To thread foil, the operator turns a small shaft that pushes two rollers apart against springs. Please design what he takes hold of.

The shaft's end is 6.8 mm in diameter and sticks out 11.5 mm behind a mounting plate. Your part must stay 2 mm off that plate. The shaft needs 0.7 Nm at most, and I'd like no more than 15 N at the fingers.

It turns through 100° and must stop positively at both ends. For that there is one fixed screw head, 8.5 mm in diameter and standing 5 mm off the plate, 16 mm from the shaft's axis. Seen from the front, with 0° to the right and angles anticlockwise, it sits at 144.7°. At rest the grip should point to 0°, and it swings up from there. To the left of the axis, only 30 mm is free. It must come off again for service. We build 200 presses a year.

With 0.7 Nm and 15 N, the arm must be at least 47 mm long. I make it 60 mm to the centre of its round end, which brings the force down to 12 N.

One screw head has to stop both ends of the swing, so the lever has two limbs: the arm and a short finger, both 14 mm wide. At 16 mm radius, a limb of that width meets the 8.5 mm head 44.7° before their centre lines coincide. With the finger 189.4° round from the arm, the finger touches at rest and the arm touches after 100°. The finger reaches 23 mm to the left, inside the free space.

The outline is laser-cut from 9.53 mm mild steel plate and blackened. That thickness fills the shaft's end beyond the 2 mm gap and leaves 1.8 mm on each side of an M6 set screw.

The hub is 22 mm across with a 7 mm bore, so the screw has 7.5 mm of thread, and loosening it frees the lever.

CAD program (CadQuery, mm):

```python
"""Release lever, as seen from the front: x to the right, y up; z = 0 is its rear face, away from the mounting plate."""

from math import asin, degrees
import cadquery as cq

PLATE_3_8 = 9.53
CAM_PIN = 7
CAM_TURN = 100
LEVER_L = 60
LEVER_W = 14
LEVER_HUB = 22
LEVER_STOP_R = 16
LEVER_MEETS = degrees(asin((LEVER_W + 8.5) / 2 / LEVER_STOP_R))  # arm and finger each meet the head of one M5 screw


def set_screw_hole(d, z, bore):
    return (
        cq.Workplane("XZ", origin=(0, d / 2, z))
        .circle(6 / 2)
        .extrude((d - bore) / 2 + 2)
    )


lever = cq.Workplane("XY").circle(LEVER_HUB / 2).extrude(PLATE_3_8)
for length, angle in ((LEVER_L, 0), (LEVER_STOP_R, CAM_TURN + 2 * LEVER_MEETS)):
    lever = lever.union(
        cq.Workplane("XY")
        .transformed(rotate=(0, 0, angle))
        .center(length / 2, 0)
        .slot2D(length + LEVER_W, LEVER_W)
        .extrude(PLATE_3_8)
    )
lever = lever.cut(cq.Workplane("XY").circle(CAM_PIN / 2).extrude(PLATE_3_8))
lever = lever.cut(set_screw_hole(LEVER_HUB, PLATE_3_8 / 2, CAM_PIN))

result = lever
```
